- A removable cover over a shaft coupling on a machine deck. Datums: deck surface and shaft axis, 360 above it.
- The coupling's casing is 350 in diameter and turns at 15 rpm.
- On one side a fixed sheet wall stands with its outer face 181 from the axis and its top 579 above the deck. The other side is open deck.
- Lengthwise it fits between a bearing plate and a fixed end panel, 434 apart.
- Threads for its screws: two M8 in the deck, 260 from the axis on the open side, and two M6 clinch nuts in the fixed wall, 563 above the deck. Each pair lies 148 and 388 from the bearing plate.
- A grease nipple, 14 across, stands over the axis, 11 from the bearing plate, and ends 596 above the deck. It must be reachable with the cover on.
- A hopper overhangs the first 45 mm from the bearing plate, from about 830 above the deck. The cover comes off with the hopper in place, and only with tools.
- 80 a year, in dust.

Since the hopper blocks a straight lift, the cover has to rise a little and then leave sideways. That decides the section: one 2 mm sheet with three folds makes a top, one full side and a foot, and on the fixed wall's side only a 35 mm lap. The lap hangs 29 over the wall's top, so a lift of 60 frees it and clears the nipple too.

It is 585 high and 432 long, which leaves 2 mm in the lengthwise gap. Inside, 48 remain above the casing and 63 beside it. A slot 16 wide, open to the end edge, lets the nipple through.

Two 9 mm holes in the foot and two 6.6 mm holes in the lap take screws, so it can't be opened by hand. DC01 folds cleanly at a 2 mm radius, and laser and press brake need no tools of its own.

CAD program (CadQuery, mm):

```python
"""Coupling guard. Is lifted off its inner wall and drawn out sideways, under the hopper.

The deck is z = 0 and the shaft's axis lies at x = 175; y = 0 is the guard's mid-length, and its +y end faces the bearing plate.
"""

import cadquery as cq

SHAFT_X = 175
HOUSING_FLANGE_T = 22
NIPPLE_SLOT = 16
SHEET = 2
HOOD_X0 = -8
HOOD_X1 = 415
HOOD_H = 585
HOOD_L = 432
HOOD_FOOT = 35
HOOD_SEAM, HOOD_SEAM_SCREWS = HOOD_H - 35, [(y, HOOD_H - 22) for y in (-170, 70)]  # the hood laps over its inner wall
HOOD_SCREWS = [(x, y) for x in (HOOD_X0 - 20, HOOD_X1 + 20) for y in (-170, 70)]
CLEAR = {4: 4.5, 5: 5.5, 6: 6.6, 8: 9, 10: 11, 12: 13.5, 16: 17.5, 20: 22}

left, right, top = HOOD_X0 + SHEET, HOOD_X1 - SHEET, HOOD_H - SHEET  # inner faces
hood = (
    cq.Workplane("XZ")
    .polyline([
        (HOOD_X0, HOOD_SEAM),
        (HOOD_X0, HOOD_H),
        (HOOD_X1, HOOD_H),
        (HOOD_X1, SHEET),
        (HOOD_X1 + HOOD_FOOT, SHEET),
        (HOOD_X1 + HOOD_FOOT, 0),
        (right, 0),
        (right, top),
        (left, top),
        (left, HOOD_SEAM),
    ])
    .close()
    .extrude(HOOD_L / 2, both=True)
)

# folds: the inner radius is the sheet's thickness
for x, z, r in [
    (HOOD_X0, HOOD_H, 2 * SHEET),
    (left, top, SHEET),
    (HOOD_X1, HOOD_H, 2 * SHEET),
    (right, top, SHEET),
    (HOOD_X1, SHEET, SHEET),
    (right, 0, 2 * SHEET),
]:
    hood = hood.edges("|Y").edges(cq.selectors.NearestToPointSelector((x, 0, z))).fillet(r)

hood = (
    hood
    .copyWorkplane(cq.Workplane("XY", origin=(0, 0, SHEET)))
    .pushPoints(HOOD_SCREWS[2:])
    .circle(CLEAR[8] / 2)
    .cutBlind(-SHEET)
    .copyWorkplane(cq.Workplane("YZ", origin=(left, 0, 0)))
    .pushPoints(HOOD_SEAM_SCREWS)
    .circle(CLEAR[6] / 2)
    .cutBlind(-SHEET)
    # round the grease nipple's extension
    .copyWorkplane(cq.Workplane("XY", origin=(SHAFT_X, HOOD_L / 2, HOOD_H)))
    .slot2D(HOUSING_FLANGE_T + NIPPLE_SLOT, NIPPLE_SLOT, 90)
    .cutBlind(-SHEET)
)

result = hood
```
